- Stops the piston of an electric cylinder from turning with its ball screw. Two work together, on opposite sides.
- Datum: the cylinder's axis.
- Barrel: aluminium, 40 mm bore, with keyways 8 mm wide reaching 24 mm from the axis.
- Piston: aluminium, 39 mm across, bored to 12 mm radius under the part. It can be pocketed to suit, keeping 2 mm of wall. 19.5 mm of its length is free.
- Torque 1.27 Nm, shared by the two, reversing.
- Slides 100 mm strokes at up to 250 mm/s in grease.
- The rod may twist about 0.1 degrees each way.
- 2,000 a year.

Acetal runs well on greased aluminium and spares the barrel, which is the costlier part. At 2,000 a year the key is milled from strip, with no mould to pay for.

It is 9.5 mm high. Standing on a pocket floor at 14 mm radius, it reaches 23.5 mm and clears the keyway's bottom by 0.5 mm. More than half of its height is then held in the piston.

It is 16.9 mm long with 2 mm corner radii, so an end mill can cut its pocket. The straight flank left in the keyway is about 12.9 x 3.5 mm, or 45 mm². Half of 1.27 Nm at 21.4 mm radius is 30 N, which gives 0.7 MPa.

The width is 7.94 mm. The 0.06 mm of play in the keyway lets the rod turn less than 0.1 degrees each way. A slightly narrower pocket holds the key by press fit.

The part in CadQuery (millimetres):

```python
"""Guide key. Pressed to the floor of its pocket, it runs in grease in the barrel's keyway.

z = 0 is the pocket's floor, 14 mm from the cylinder's axis; z points outward and x runs along the cylinder.
"""

import cadquery as cq

EDGE = 0.4  # broken edges
KEY_W = 8
KEY_L = 17
KEY_R = 2
KEY_H = 9.5
KEY_PLAY = 0.06
SIDE_PLAY = 0.1

key = (
    cq.Workplane("XY")
    .rect(KEY_L - SIDE_PLAY, KEY_W - KEY_PLAY)
    .extrude(KEY_H)
    .edges("|Z")
    .fillet(KEY_R)
    .faces("<Z or >Z")
    .edges()
    .chamfer(EDGE)
)

result = key
```
